A pill wheel with 29 stations needs a light click that holds each one while the motor is off, yet gives way when it turns. Taking the notch on the wheel's face as the origin, with x along the wheel's travel and z away from the face, the notches are round, radius 1.7, 0.7 deep and 5.7 wide, and this part is fixed on a boss at z 6.8 with one M3 thread at x −33.5, between two fences 6 long and 7.8 apart; between boss and wheel lies a plate from z 1.4 to 3.8, with a window from x −20 to 6, 6 wide. The wheel moves a few times a day for years, in a dry room, and 100 are needed annually.

A strip spring needs no pivot or grease. I take 301 stainless strip, 0.3 thick and 4 wide, cut by laser and bent. From the boss it slopes down at 17°, which the wheel presses back to about 12°, long and shallow, and passes the window with 1 mm a side. Riding out of a notch lifts the nose by 0.7 over a free length of 29, which adds only 3 × 190,000 × 0.3 × 0.7 / (2 × 29²) = 71 MPa, so years of clicks won't tire it.

Bent to just 12°, the nose would only touch the notch's floor and press with no force, so it wouldn't hold a resting wheel. The bend at x −27 is therefore 17°. In a notch, the nose sits 2.3 above its free place and presses with 3 × 190,000 × 0.009 × 2.3 / 29³ = 0.5 N. That puts 234 MPa in the root, and 305 MPa with the lift, so I order the strip half-hard, which yields near 760 MPa.

The nose is a right-angled V with an outer radius of 1.5, which seats in the 1.7 notch. Free, it leans by 5°; the pressed strip turns it back by about 7°, so in the notch its flanks stand within 2° of 45°. Its short tail rises again, so the wheel can turn either way. At the root the strip widens to 7.5, which fits between the fences and keeps it from turning more than 3° about its single screw. That still lets the nose stray by 1.6, more than the window's 1 mm a side, so centre it in the window while the screw is tightened.

CAD program (build123d, mm):

```python
"""Detent leaf, drawn free: x = 0 is the notch, which presses its nose up by 2.3, z = 0 the top of the boss, 6.8 above the wheel's face."""

import math
from build123d import *

M3_CLEAR = 3.4
WHEEL_FRONT = 2.3
RING_FRONT = WHEEL_FRONT + 7
NOTCH_DEPTH = 0.7
PLATE_BACK = RING_FRONT + 1.4
PLATE_T = 2.4
BOSS_H = 3
PLATE_FRONT = PLATE_BACK + PLATE_T
DECK_Z = PLATE_FRONT + BOSS_H
LEAF_PRELOAD = 5  # degrees further than it sits
LEAF_T, LEAF_W, LEAF_BEND_R, LEAF_SLOPE, LEAF_ROOT_W = 0.3, 4, 1.2, 12, 7.5
LEAF_START, LEAF_SCREW_X, LEAF_KNEE_X, LEAF_TAIL = -38, -33.5, -27, 2.6  # from the seated nose


def cos(angle):
    return math.cos(math.radians(angle))


def tan(angle):
    return math.tan(math.radians(angle))


LEAF_APEX_Z = RING_FRONT - NOTCH_DEPTH + LEAF_BEND_R + LEAF_T - (LEAF_BEND_R + LEAF_T / 2) / cos(45) - DECK_Z
LEAF_FLANK = (LEAF_T / 2 + LEAF_KNEE_X * tan(LEAF_SLOPE) - LEAF_APEX_Z) / (1 - tan(LEAF_SLOPE))
LEAF_PATH = [  # the middle of the strip as it sits, x and z
    (LEAF_START, LEAF_T / 2), (LEAF_KNEE_X, LEAF_T / 2), (-LEAF_FLANK, LEAF_APEX_Z + LEAF_FLANK),
    (0, LEAF_APEX_Z), (LEAF_TAIL, LEAF_APEX_Z + LEAF_TAIL),
]
LEAF_KNEE = Vector(*LEAF_PATH[1])
LEAF_FREE = LEAF_PATH[:2] + [  # bent further at the knee, so that the nose presses on the wheel
    tuple((Vector(*point) - LEAF_KNEE).rotate(Axis.Z, -LEAF_PRELOAD) + LEAF_KNEE)[:2] for point in LEAF_PATH[2:]
]
UP = (Align.CENTER, Align.CENTER, Align.MIN)

with BuildPart() as leaf:
    with BuildSketch(Plane.XZ):
        with BuildLine():
            FilletPolyline(*LEAF_FREE, radius=LEAF_BEND_R + LEAF_T / 2)
        trace(line_width=LEAF_T)
    extrude(amount=LEAF_W / 2, both=True)
    with Locations((LEAF_SCREW_X, 0, 0)):
        Box(2 * (LEAF_SCREW_X - LEAF_START), LEAF_ROOT_W, LEAF_T, align=UP)
        Hole(M3_CLEAR / 2, 1)

result = leaf.part
```
